Cables run through the middle of a robot joint, inside a motor shaft that turns at up to 2,930 rpm. They need a smooth sleeve that turns with the slow output and keeps them off that shaft. Stations run rearward from the output face.

- Clear passage for cables: at least 20 mm.
- Output plate: recess 40.1 mm across and 2.5 deep, then a 26 mm bore to 6; six M2 threads on a 32 mm circle. The customer's link covers this face, so nothing may stand out.
- Motor shaft: bore 27 mm from 7 to 28.5, then 31 mm. Further back, other parts leave 29 mm.
- Rear support: ball bearing 25 × 32 × 4 from 113.8 to 117.8. It is pulled off rearward with the rear cover.
- Load: only the cables' weight and rubbing.
- Quantity: 1,000 a year.

Cables load the sleeve very little, so its sizes come from the room: 25 mm outside to suit the rear bearing and 22 mm inside, which leaves a 1.5 mm wall. The tightest place is the shaft's 27 mm bore, with 1 mm of air all round.

6061-T6 bar is drilled while it is still thick, then turned outside on the tailstock's centre. A thin wall over 117 mm would otherwise give way under the tool. Anodising gives the cables a hard surface, and both ends of the bore have 0.5 mm chamfers.

The 40 mm flange is 2.5 mm thick and fills the recess flush; its six screws are countersunk. A short pilot of 25.96 mm centres it in the plate. Behind that the tube narrows to 24.98 mm, an easy sliding fit, so the bearing comes away with the cover.

The model, in FreeCAD:

```python
"""Output tube. Keeps the user's cables off the fast motor shaft."""

import math
import FreeCAD as App
import Part
from FreeCAD import Vector

BORE_D = 22
EDGE = 0.3
LEAD = 0.5
SLIP = 0.04
BOND = 0.02
CLEAR = {1.6: 1.8, 2: 2.2, 2.5: 2.9, 4: 4.5, 5: 5.5}
SINK = 2.24  # ISO 10642 head, in diameters
TUBE_BEARING = (25, 32, 4, 2, 22)  # 6705ZZ; it slides off the tube with the cover
OUTPUT_HOLES = 16
PLATE_FLOOR = 6
TUBE_D, TUBE_PILOT, TUBE_FLANGE_D, TUBE_FLANGE_T, TUBE_PCD, TUBE_L = TUBE_BEARING[0], 26, 40, 2.5, 32, 117


def ray(along, across, angle):
    """The point that lies along a ray from the axis, and to its left."""
    c, s = math.cos(math.radians(angle)), math.sin(math.radians(angle))
    return along * c - across * s, along * s + across * c


def circle(pcd, count, start=0):
    return [ray(pcd / 2, 0, start + 360 * k / count) for k in range(count)]


TUBE_SPOTS = circle(TUBE_PCD, 6, 180 / OUTPUT_HOLES)


def outline(corners):
    """The points (radius, 0, z) of a half section, with its chamfers."""
    plain, points = [Vector(c[0] / 2, 0, c[1]) for c in corners], []
    for k, corner in enumerate(corners):
        sides = (plain[k - 1], plain[(k + 1) % len(plain)]) if len(corner) > 2 else ()
        points += [plain[k] + (side - plain[k]).normalize() * corner[2] for side in sides] or [plain[k]]
    return points


def section(corners):
    points = outline(corners)
    return Part.Face(Part.makePolygon(points + points[:1]))


def drill(spots, d, z0, z1):
    return [Part.makeCylinder(d / 2, abs(z1 - z0), Vector(x, y, min(z0, z1))) for x, y in spots]


def countersink(spots, d, z, way):
    """A 90 degree cone, d across at z, that narrows up (way 1) or down (way -1)."""
    return [Part.makeCone(d / 2, 0, d / 2, Vector(x, y, z), Vector(0, 0, way)) for x, y in spots]


TUBE = [
    (BORE_D, 0, LEAD), (TUBE_FLANGE_D, 0, EDGE / 2), (TUBE_FLANGE_D, TUBE_FLANGE_T, EDGE), (TUBE_PILOT - SLIP, TUBE_FLANGE_T),
    (TUBE_PILOT - SLIP, PLATE_FLOOR), (TUBE_D - BOND, PLATE_FLOOR + 1), (TUBE_D - BOND, TUBE_L, EDGE), (BORE_D, TUBE_L, LEAD),
]

tube = section(TUBE).revolve(Vector(0, 0, 0), Vector(0, 0, 1), 360)
tube = tube.cut(drill(TUBE_SPOTS, CLEAR[2], 0, TUBE_FLANGE_T))
tube = tube.cut(countersink(TUBE_SPOTS, SINK * 2, 0, 1))

result = tube
Part.show(result)
```
